After a stator is wound, each slot still has an open mouth and two coils of different phases facing each other. One piece per slot should deal with both; that makes 72,000 a year.

Radii are from the motor's axis, lengths from the middle of the 56 mm stack. Inside its film liner the slot is 4.3 mm wide at radius 15.3 mm and 5.0 mm at 16.6 mm, where the coils begin. The liner's lips leave the mouth open by 1.4 mm. The coils stand 1.4 mm apart out to radius 22.2 mm, and their end turns reach 34.1 mm from the middle.

The piece is pushed in from the front. At the rear, 30.8 mm from the middle, a wall closes the slot except for the 1.4 mm lane between the coils.

The bus is 650 V. Windings may reach 140 °C, and resin is poured round everything afterwards.

A T-section does both jobs: the head shuts the mouth behind the liner's lips, and the stem parts the coils. A constant T with a shaped end is easy to injection-mould, and PPS-GF40 stays stiff at 140 °C.

The head is 1.2 mm thick and tapers from 4.8 to 4.2 mm toward the mouth, so it follows the slot with 0.05 mm of play to the liner. It ends 30.8 mm behind the middle, against the rear wall, and has a pointed nose to find its way in.

The stem is 1.1 mm thick at the head and about 1.0 mm at its edge, which is its draft. In the 1.4 mm lane it has at least 0.15 mm a side. It is 5.6 mm high and 68.8 mm long, so it reaches 34.4 mm each way, just past the end turns, and parts them too.

CAD program (build123d, mm):

```python
"""Slot wedge."""

from functools import cache
from math import cos, radians, tan
from build123d import *

SLOTS = 12
SHEETS = 112
SHEET_T = 0.5
TOOTH_W = 3.4
SLOT_FROM = 15.1
SLOT_TO = 22.4
STACK_L = SHEETS * SHEET_T
PITCH = 360 / SLOTS
COIL_FROM = 16.6
LINER_T, SLOT_PLAY, PLASTIC_DRAFT = 0.2, 0.05, 0.6
WEDGE_STEM, WEDGE_NOSE = 1.1, 2
BASE_T = 2.8
CHEEK_H = 6.4


def lean(height, draft):
    return height * tan(radians(draft))


def outline(points, plane=Plane.XZ, radii=None):
    """A closed sketch through points; radii rounds the corners of those numbers."""
    with BuildSketch() as flat:
        with BuildLine():
            Polyline(*points, close=True)
        make_face()
        for k, radius in (radii or {}).items():
            fillet(flat.vertices().sort_by_distance((*points[k], 0))[0], radius)
    return plane * flat.sketch


def slot_half_width(along, inset=0.0):
    """Half the width of a slot between parallel-sided teeth, that far out along its middle."""
    return lean(along, PITCH / 2) - (TOOTH_W / 2 + inset) / cos(radians(PITCH / 2))


WEDGE_TOP, WEDGE_FROM, WEDGE_TO = COIL_FROM - SLOT_PLAY, SLOT_FROM + LINER_T + SLOT_PLAY, SLOT_TO - LINER_T - SLOT_PLAY
WEDGE_L = STACK_L + 2 * CHEEK_H


@cache
def make_slot_wedge():
    """Goes in from the front after winding: its head shuts the slot behind the liner's lips, and its stem parts the two phases, end turns included.

    y runs rearward from the middle of the stack, and z outward from the top of the head.
    """
    front, head_end, low, high = -WEDGE_L / 2, STACK_L / 2 + BASE_T, WEDGE_FROM - WEDGE_TOP, WEDGE_TO - WEDGE_TOP
    wide, narrow = (slot_half_width(along, LINER_T + SLOT_PLAY) for along in (WEDGE_TOP, WEDGE_FROM))
    root, tip = WEDGE_STEM / 2, WEDGE_STEM / 2 - lean(high, PLASTIC_DRAFT)
    with BuildPart() as head:
        extrude(outline([(-narrow, low), (narrow, low), (wide, 0), (-wide, 0)], radii={0: LINER_T, 1: LINER_T}), WEDGE_L, both=True)
        plan = [(wide + 1, front), (wide + 1, head_end - 2 * WEDGE_NOSE), (wide - 1, head_end)]  # a pointed nose
        extrude(outline(plan + [(-x, y) for x, y in plan[::-1]], Plane.XY), high, both=True, mode=Mode.INTERSECT)
    with BuildPart() as wedge:
        extrude(outline([(-root, 0), (root, 0), (tip, high), (-tip, high)]), WEDGE_L, both=True)
        side = [(front, 0), (-front, 0), (-front - lean(high, 3 * PLASTIC_DRAFT), high), (front + lean(high, 3 * PLASTIC_DRAFT), high)]
        extrude(outline(side, Plane.YZ, {2: 1}), WEDGE_STEM, both=True, mode=Mode.INTERSECT)
        add(head.part)
    return wedge.part


result = make_slot_wedge()
```
